We need a small bracket that holds the cabinet's 6 mm plastic panes in their steel frames. One cell has 22 of them, so 660 a year.

Measure from the frame's inner edge into the opening. The pane begins at 2 mm, and its 9 mm holes lie at 38 mm. It is held by M6 x 12 screws with flanged heads, put in from outside. The frame is a 50 mm square tube, with the pane's back 3 mm outside the tube's middle, or a folded lip 30 mm deep, with the pane's back 6 mm behind its corner, or, for three brackets, the edge of an upright 3 mm sheet that stands 1 mm behind the pane's back; there the pane covers the sheet and begins 28 mm before its edge. Allow for a person leaning on a pane with 500 N, shared by the two nearest brackets. It must still take the screw after several pane changes.

A pane that is leant on bows inward and bears on the bracket's free end, so each bracket takes 250 N at 52 mm from the frame. It is a short cantilever with a thread in it. I make it from 6 mm S235 and weld its straight end to the frame. On the pane's side the bead must stay within the 2 mm gap; on the edge of the 3 mm sheet, which the pane covers, it is welded right through and ground flush with the tab.

At 40 mm wide the root sees 250 x 52 / (40 x 6² / 6) = 54 MPa, well inside the steel's strength. Where it stands on the edge of a 3 mm sheet, the sheet sees four times that, 217 MPa, only just below its yield of 235. The same 6 mm give six turns of M6, and the 12 mm screw just fills pane and tab. On the square tube, a 6 mm tab with its face 3 mm outside the middle sits centred on the wall.

The tab is 52 mm long, which leaves 14 mm beyond the thread's centre, and its free corners are rounded to 10 mm. It is a flat blank with no bend, so it nests tightly under the laser. The thread is drilled and tapped before welding, and the coat goes on afterwards, with the thread plugged so that it still takes the screw.

CAD program (build123d, mm):

```python
"""Pane tab."""

from functools import cache
from build123d import *

X, Y, Z = Vector(1, 0, 0), Vector(0, 1, 0), Vector(0, 0, 1)
TAB_W, TAB_L, TAB_T, TAB_HOLE = 40, 52, 6, 38


def pegs(points, d, length, along=Z, mode=Mode.ADD):
    """A cylinder from each point."""
    with Locations(*[Plane(Vector(p), z_dir=along) for p in points]):
        Cylinder(d / 2, length, align=(Align.CENTER, Align.CENTER, Align.MIN), mode=mode)


def holes(points, d, depth, along=-Z):
    pegs(points, d, depth, along, Mode.SUBTRACT)


def outline(corners, r=0):
    """A polygon; a third number at a corner, or r, rounds it."""
    points = [c[:2] for c in corners]
    clockwise = sum((b[0] - a[0]) * (b[1] + a[1]) for a, b in zip(points, points[1:] + points[:1])) > 0
    with BuildSketch(mode=Mode.PRIVATE) as sketch:
        Polygon(*points[::-1 if clockwise else 1], align=None)
        for corner in corners:
            if radius := corner[2] if len(corner) > 2 else r:
                fillet(sketch.vertices().sort_by_distance((*corner[:2], 0))[0], radius)
    return sketch.sketch


def prism(sketch, axis, limits, mode=Mode.ADD):
    """Extrudes a sketch drawn in (y, z), (x, z) or (x, y) between two limits along X, Y or Z."""
    low, high = sorted(limits)
    plane = {X: Plane.YZ.offset(low), Y: Plane.XZ.offset(-low), Z: Plane.XY.offset(low)}[axis]
    extrude(plane * sketch, high - low, dir=axis, mode=mode)


@cache
def make_pane_tab():
    half = TAB_W / 2
    with BuildPart() as tab:
        prism(outline([(-half, 0), (half, 0), (half, TAB_L, 10), (-half, TAB_L, 10)]), Z, (-TAB_T, 0))
        holes([(0, TAB_HOLE, 0)], 6, TAB_T)
    return tab.part


result = make_pane_tab()
```
